When a quadcopter is lost in long grass, its buzzer is how the owner finds it. The buzzer is a plain can, 9.6 mm across and 5 mm high, with no lugs, and it has to stay put on the deck.

Take the can's centre on the deck's upper face as the datum. The can sounds downward through a 4 mm hole there. Two pins, 2.5 mm either side of the centre, rise 2 mm from its top and get wires soldered on. Two 2.2 mm tapping screws, 8 mm long, come up through the 3 mm deck at 5 mm either side and 6.2 mm behind the centre. The deck ends 7.5 mm ahead of the centre, and upright cheeks stand 11.5 mm to each side.

The can weighs 0.8 g, so vibration matters more than load. We need 2,000 a year, and soft plastics cannot be printed here.

The can has nothing to screw to, so the holder grips it all round. I mould it in TPU, which stretches over the can and damps vibration. The pocket is 9.4 mm across for a 9.6 mm can, a squeeze of 0.1 mm a side.

The pocket opens downward and is 5 mm deep, so the can sits flat over its sound hole. Above it, a ledge 2 mm thick closes in to an 8 mm opening. The ledge keeps the can down, and the opening leaves both pins free for their wires.

The ring is 12.6 mm across and 7 mm high. It ends 6.3 mm ahead of the centre, inside the deck's edge.

Two ears behind the ring, 5 mm across and 5 mm high, have 1.7 mm holes. The tapping screws cut their own thread there over the 5 mm that remains after the deck, so no nuts are needed.

The model, in build123d:

```python
"""Buzzer holder."""

from build123d import *

M2_PILOT = 1.7
SOFT_GRIP = 0.2
BARB = 0.4
BUZZER_Y = -61.5
BUZZER_SCREW = (5, -55.3)
BUZZER_D, BUZZER_HIGH, BUZZER_RING, BUZZER_RING_HIGH, BUZZER_EAR = 9.6, 5, 12.6, 7, (5, 5)
UP = (Align.CENTER, Align.CENTER, Align.MIN)
SIDES = (1, -1)


def both(*points):
    """The points and their mirror images."""
    return [(side * x, y) for x, y in points for side in SIDES]


ears = [(x, y - BUZZER_Y) for x, y in both(BUZZER_SCREW)]
with BuildPart() as holder:
    Cylinder(BUZZER_RING / 2, BUZZER_RING_HIGH, align=UP)
    with Locations(*ears):
        Cylinder(BUZZER_EAR[0] / 2, BUZZER_EAR[1], align=UP)
        Hole(M2_PILOT / 2)
    Cylinder((BUZZER_D - SOFT_GRIP) / 2, BUZZER_HIGH, align=UP, mode=Mode.SUBTRACT)
    Hole(BUZZER_D / 2 - 2 * BARB)  # the ledge keeps the buzzer down

result = holder.part
```
